An instrument's lid hangs on two hinges, each with a torsion spring beside it that carries the lid's weight. One part should serve as pivot and guide the spring.
- Stack on the pivot, from the inner side outward: wave washer (0.7 mm when pressed), fixed steel lug 2.5 mm, plastic washer 1.6 mm, lid rail 2 mm, wave washer 0.7 mm. Lug and rail have holes of 6.2 mm.
- The stack must stay pressed to these thicknesses, as its friction holds the lid.
- Spring: on the same axis, inward of the stack, 28.3 mm long, nine turns of 2.3 mm wire. Its inside diameter falls to 12.5 mm as the lid shuts. Its torque is then 1.04 N m, and its fixed leg, at the inner end, bears on the frame 13 mm from the axis.
- Load: up to 150 N across the pivot.
- The part goes in from the inner side and can be taken out again.
- Damp air and ethanol wipes; 6,000 a year.

The spring needs a core and the pivot needs a head, so I let one thick end do both. It is 11.5 mm across and 28 mm long. When the spring winds down to 12.5 mm it still has 1 mm of play, so it doesn't bind, and it can't buckle either.

The pivot is 6 mm, for holes of 6.2. A pull of 150 N acts 3.85 mm from the middle of the lug to the middle of the rail, which gives 27 MPa in bending. The spring bends the pivot more: its fixed leg pushes the core sideways with 1040 / 13 = 80 N, 29 mm from the middle of the lug, which gives 109 MPa. Even added together, 136 MPa, they stay below the 190 MPa that stainless 303 bears before it yields.

The head's shoulder backs the inner wave washer. A groove, 5 mm at its root, starts 7.5 mm from the shoulder, exactly the height of the pressed stack. A standard clip in it sets the friction without adjustment and comes off again.

Stainless 303 needs no coating that would wear off in the hinge. All diameters are turned from 12 mm bar in one set-up and parted off.

The part in build123d (millimetres):

```python
"""Hinge pin."""

from build123d import *

CUT = Mode.SUBTRACT
SHEET = 2
FRAME_T = 2.5
PIN_D = 6
ARBOR_D = 11.5
ARBOR_L = 28
WASHER_T = 1.6
WAVE_GAP = 0.7
PIN_GRIP = FRAME_T + WASHER_T + SHEET + 2 * WAVE_GAP  # a wave washer at each end shares the sheets' scatter


def outline(*corners):
    """A face through corners (x, y) or (x, y, radius)."""
    area = sum(a[0] * b[1] - a[1] * b[0] for a, b in zip(corners, corners[1:] + corners[:1]))
    with BuildSketch() as face:
        Polygon(*[c[:2] for c in corners[::1 if area > 0 else -1]], align=None)
        for corner in corners:
            if len(corner) == 3:
                fillet(face.vertices().sort_by_distance(corner[:2])[0], corner[2])
    return face.sketch


def spun(section):
    """A section (radius, height) turned about z."""
    with BuildPart() as piece:
        with BuildSketch(Plane.XZ):
            add(section)
        revolve()
    return piece.part


def turned(*corners):
    return spun(outline(*corners))


def ring(outer, inner, z0, z1):
    return turned((inner / 2, z0), (outer / 2, z0), (outer / 2, z1), (inner / 2, z1))


PIN_END, PIN_GROOVE = PIN_GRIP + 2.7, (5, 0.75)
PIN_OUTSIDE = [(PIN_D / 2 - 0.4, PIN_END), (PIN_D / 2, PIN_END - 0.4), (PIN_D / 2, 0), (ARBOR_D / 2, 0), (ARBOR_D / 2, -ARBOR_L)]

with BuildPart() as pin:
    add(turned((0, PIN_END), *PIN_OUTSIDE, (0, -ARBOR_L)))
    add(ring(PIN_D + 1, PIN_GROOVE[0], PIN_GRIP, PIN_GRIP + PIN_GROOVE[1]), mode=CUT)

result = pin.part
```
